Between the two front uprights of a feeder trolley, whose inner faces are 618 mm apart, a panel has to close the lower opening, keep waste tape out of the reel bay and help tie the uprights against a sideways push of 200 N. Each upright offers two M4 threads, one 99 mm above the other; from the lower one as datum, the base rail lies 33 mm below, the next panel starts 129.5 mm above, brackets end 22 mm behind, and a cross tube, whose end plugs stop 40 mm short of each upright, begins 9 mm ahead. It works in room air, and 150 are needed a year.

A flat sheet would drum and would have no faces to meet the uprights, so I fold a shallow pan from 1.5 mm DC01, a soft steel that bends cleanly. Laser and brake suit 150 a year without tooling.

The side flanges are 25 mm deep and lie flat on the uprights. Over their outsides the pan is 617.5 mm wide, +0/-0.5, measured before coating. At the full 618 mm it would have no play, and the powder coat, about 0.1 mm a side, would make it some 0.2 mm too wide to slide in between the uprights. At 617.5 mm the coated pan has 0.3 to 0.8 mm of play, and the screws draw the flanges out to the uprights. Their 4.5 mm holes are 16 mm from the pan's face, which leaves room for the screw heads and a key inside the fold. How much of the sideways push the pan takes is to be tested.

The top and bottom lips need only stiffen the long edges, so they are 10 mm deep and stay well behind the cross tube. Flanges and lips stop short of the corners, so the four bends do not run into each other.

The pan is 158 mm high, which leaves a 1 mm seam to the next panel. It is powder coated.

The model, in OpenSCAD:

```openscad
// Lower panel, lying on its face: z runs forward and y down.
// The origin is the middle of the face's rear side, 49.5 above and 16 behind the lower threads.

$fn = 96;

eps = 0.01;
CLEAR = 4.5;  // M4
BAY = 315;  // half the width over the uprights' outer faces
UPRIGHT_T = 6;
INNER = BAY - UPRIGHT_T;
PANEL_T = 1.5;
PANEL_DEPTH = 25;
PANEL_Z = [183, 342, 743];
PANEL_GAUGE = 16;
PANEL_END = 30;
PANEL_LIP = 10;
PANEL_SEAM = 1;
PANEL_PLAY = 0.5;  // between the uprights, before coating

height = PANEL_Z[1] - PANEL_Z[0];
width = 2 * INNER - PANEL_PLAY;  // over the flanges, +0/-0.5 before coating

// A quarter turn of radius r about c, from angle a to angle b.
function arc(c, r, a, b) =
    let (n = $fn / 4)
    [for (i = [0:n]) let (w = a + (b - a) * i / n) c + r * [cos(w), sin(w)]];

// The section of a U that stands on 0, bent at an inside radius of t.
module trough(width, h, t) {
    x = width / 2;
    bend = [x - 2 * t, 2 * t];
    bend_left = [-bend[0], bend[1]];
    polygon(concat(
        [[-x, h]],
        arc(bend_left, 2 * t, 180, 270),
        arc(bend, 2 * t, 270, 360),
        [[x, h], [x - t, h]],
        arc(bend, t, 360, 270),
        arc(bend_left, t, 270, 180),
        [[t - x, h]]
    ));
}

difference() {
    union() {
        rotate([90, 0, 0])
            linear_extrude(height - PANEL_SEAM - 4 * PANEL_T, center = true)
                trough(width, PANEL_DEPTH, PANEL_T);
        rotate([90, 0, 90])
            linear_extrude(width - 4 * PANEL_T, center = true)
                trough(height - PANEL_SEAM, PANEL_LIP, PANEL_T);
    }
    for (s = [-1, 1])
        translate([0, s * (height / 2 - PANEL_END), PANEL_GAUGE])
            rotate([0, 90, 0])
                cylinder(d = CLEAR, h = 2 * INNER + 2 * eps, center = true);
}
```
